- Job: holds a solar panel level on top of a small walking toy.
- Datum: floor level, under the toy's output shaft; y runs to the rear, x across.
- Panel: 25.2 x 27.4 x 1.5 mm, taped down, centred at y 19.3, underside 42.9 up.
- Under the panel: a header 4 wide, 4.25 long and 2.9 high, centred at x -5.5, its mouth at y 27.5 facing forward. The plug has a grip 4 wide, 2 long and 2.8 high and a nose 3 long that goes into the mouth, 5 long in all. It is brought up from below, then pushed in rearward, and must have room.
- The panel must seat one way round only.
- Tower: its roof is 39.7 up, with a slot on the middle plane. Inside, two round posts 2.45 across stand at y -0.8 and y 8, 36.8 up, between faces 2.5 apart. A column rises in front of y -5.2. The tower is two halves that part on the middle plane; the posts stand on the right half, and the frame goes onto them from the side before the left half closes.
- Load: 6 N thumb press on the rear edge, about y 36.
- Full sun; 30,000 a year.

The tower offers only a narrow slot and two posts 8.8 mm apart, while the thumb presses some 28 mm behind the rear one. A flat plate alone would sag, so a keel runs under it on the middle line and reaches down through the slot. Its two 2.6 mm holes fit over the posts.

Behind the tower the keel is still about 6.5 mm deep and 2.4 mm thick. There 6 N x 17 mm gives roughly 6 MPa. Near its rear end, where it runs out into the frame's floor, the two together see up to about 13 MPa, still low for ABS. Plain ABS turns brittle in long sun, though, so the grade must be UV-stabilised. The piece is injection moulded, with slides for the keel's holes and for the oval vents in the ends of the cross bar.

The panel lies in a pocket with 0.2 mm clear on each side, on a floor 1.1 mm thick. A window in that floor takes the header and leaves 6 mm in front of it for the plug. Because the window is off centre, a panel turned round will not go down.

CAD program (FreeCAD, mm):

```python
"""Panel frame."""

import math
import FreeCAD as App
import Part
from FreeCAD import Vector

WALL = 1.2
DRAFT = 1
CORE_DRAFT = 0.6  # on the keel's sides
ROOF = 39.7
COLUMN_BACK = -5.2
FRAME_PEGS = [(-0.8, 36.8), (8, 36.8)]
HEADER_AT, HEADER_SIZE = (-5.5, 27.5), (4, 4.25, 2.9)  # JST SM02B-SRSS-TB, placed by the middle of its mouth
FRAME_TOP, FRAME_UNDER, WING_TOP = 43.9, 41.8, 43.4
BAR_HALF, BAR_DEPTH = 20.4, 12.2
WING = [(18.6, 6.5), (16.2, 11), (15.4, 18), (15.5, 28), (16.6, 34.9)]
HORN = [(15, 35.8), (12, 34.3)]
PANEL_SIZE, PANEL_Y = (25.2, 27.4, 1.5), 19.3
PANEL_SEAT = 42.9
KEEL, KEEL_HOLE = 2.4, 2.6
KEEL_FRONT, KEEL_HEEL, KEEL_END = -4.5, (10.8, 32.8), 30
PLUG_ROOM = 6
BAR_Y = COLUMN_BACK + BAR_DEPTH / 2 + 0.05


def spline(points):
    curve = Part.BSplineCurve()
    curve.interpolate(points)
    return curve.toShape()


def slot(x, length, height, depth):
    """Oval bar along x, centred on the cross bar's axis."""
    r = height / 2
    front, back = BAR_Y - length / 2 + r, BAR_Y + length / 2 - r
    low, high = FRAME_UNDER - r, FRAME_UNDER + r
    wire = Part.Wire([
        Part.makeLine(Vector(x, front, low), Vector(x, back, low)),
        Part.Arc(Vector(x, back, low), Vector(x, back + r, FRAME_UNDER), Vector(x, back, high)).toShape(),
        Part.makeLine(Vector(x, back, high), Vector(x, front, high)),
        Part.Arc(Vector(x, front, high), Vector(x, front - r, FRAME_UNDER), Vector(x, front, low)).toShape(),
    ])
    return Part.Face(wire).extrude(Vector(depth, 0, 0))


def rounded_rectangle(center, width, depth, radius):
    arcs = []
    for n, (i, j) in enumerate([(1, 1), (-1, 1), (-1, -1), (1, -1)]):
        corner = center + Vector(i * (width / 2 - radius), j * (depth / 2 - radius), 0)
        arcs.append(Part.makeCircle(radius, corner, Vector(0, 0, 1), 90 * n, 90 * n + 90))
    edges = []
    for n in range(4):
        edges.append(Part.makeLine(arcs[n - 1].Vertexes[-1].Point, arcs[n].Vertexes[0].Point))
        edges.append(arcs[n])
    return Part.Wire(edges)


def rectangle(x, front, back, z):
    """Rectangle from -x to x."""
    return Part.makePolygon([
        Vector(-x, front, z), Vector(x, front, z), Vector(x, back, z), Vector(-x, back, z), Vector(-x, front, z),
    ])


def make_panel_frame():
    """Drawn upright, as it sits on the tower."""
    bar_height = 2 * (FRAME_TOP - FRAME_UNDER)
    right = [Vector(x, y, FRAME_UNDER) for x, y in WING]
    left = [Vector(-x, y, FRAME_UNDER) for x, y in WING]
    horn = [Vector(x, y, FRAME_UNDER) for x, y in HORN]
    other_horn = [Vector(-x, y, FRAME_UNDER) for x, y in reversed(HORN)]
    back = Part.makePolygon([right[-1]] + horn + other_horn + [left[-1]])
    front = Part.makePolygon([
        left[0],
        Vector(-WING[0][0], BAR_Y, FRAME_UNDER),
        Vector(WING[0][0], BAR_Y, FRAME_UNDER),
        right[0],
    ])
    outline = Part.Wire([spline(right)] + back.Edges + [spline(left)] + front.Edges)
    part = Part.Face(outline).extrude(Vector(0, 0, WING_TOP - FRAME_UNDER))
    part = part.makeFillet(0.9, [e for e in part.Edges if e.BoundBox.ZLength > 1 and e.CenterOfMass.y > 30])
    part = part.makeFillet(0.8, [
        e for e in part.Edges if e.CenterOfMass.z > WING_TOP - 0.01 and e.CenterOfMass.y > WING[0][1]
    ])

    # Cross bar with an oval vent on each end
    part = part.fuse(slot(-BAR_HALF, BAR_DEPTH, bar_height, 2 * BAR_HALF)).removeSplitter()
    for way in (1, -1):
        vent = slot(way * BAR_HALF, BAR_DEPTH - 1.8, bar_height - 1.6, -way * 0.35)
        vent = vent.cut(slot(way * BAR_HALF, BAR_DEPTH - 4.6, bar_height - 3.2, -way * 0.35))
        part = part.cut(vent)
    height = FRAME_TOP - WALL - ROOF
    inset = height * math.tan(math.radians(DRAFT))
    width, depth = 2 * BAR_HALF - 3.2, BAR_DEPTH - 4.2
    core = Part.makeLoft([
        rounded_rectangle(Vector(0, BAR_Y - 0.6, ROOF), width, depth, 0.8),
        rounded_rectangle(Vector(0, BAR_Y - 0.6, ROOF + height), width - 2 * inset, depth - 2 * inset, 0.8 - inset),
    ], True, True)
    part = part.cut(core)

    # A keel stiffens the wing and stands in the tower's roof, on the tower's two posts
    half = (KEEL + 0.1) / 2
    inset = (PANEL_SEAT - KEEL_HEEL[1]) * math.tan(math.radians(CORE_DRAFT))
    keel = Part.makeLoft([
        rectangle(half, KEEL_FRONT, KEEL_END, PANEL_SEAT),
        rectangle(half - inset, KEEL_FRONT + inset, KEEL_END - inset, KEEL_HEEL[1]),
    ], True, True)
    heel = Part.makePolygon([
        Vector(-KEEL, *KEEL_HEEL),
        Vector(-KEEL, KEEL_END, KEEL_HEEL[1]),
        Vector(-KEEL, KEEL_END, FRAME_UNDER),
        Vector(-KEEL, *KEEL_HEEL),
    ])
    keel = keel.cut(Part.Face(heel).extrude(Vector(2 * KEEL, 0, 0)))
    for y, z in FRAME_PEGS:
        keel = keel.cut(Part.makeCylinder(KEEL_HOLE / 2, 2 * KEEL, Vector(-KEEL, y, z), Vector(1, 0, 0)))
    part = part.fuse(keel).removeSplitter()

    # Pocket for the panel
    width, depth = PANEL_SIZE[0] + 0.4, PANEL_SIZE[1] + 0.4
    part = part.cut(Part.makeBox(width, depth, 2, Vector(-width / 2, PANEL_Y - depth / 2, PANEL_SEAT)))

    # Window for the panel's header and its plug; it lies off centre, so the panel seats one way round only
    width, depth = HEADER_SIZE[0] + 0.6, PLUG_ROOM + HEADER_SIZE[1] + 0.3
    center = Vector(HEADER_AT[0], HEADER_AT[1] - PLUG_ROOM + depth / 2, PANEL_SEAT)
    window = Part.Face(rounded_rectangle(center, width, depth, 0.3))
    part = part.cut(window.extrude(Vector(0, 0, FRAME_UNDER - PANEL_SEAT)))
    return part.removeSplitter()


result = make_panel_frame()
Part.show(result)
```
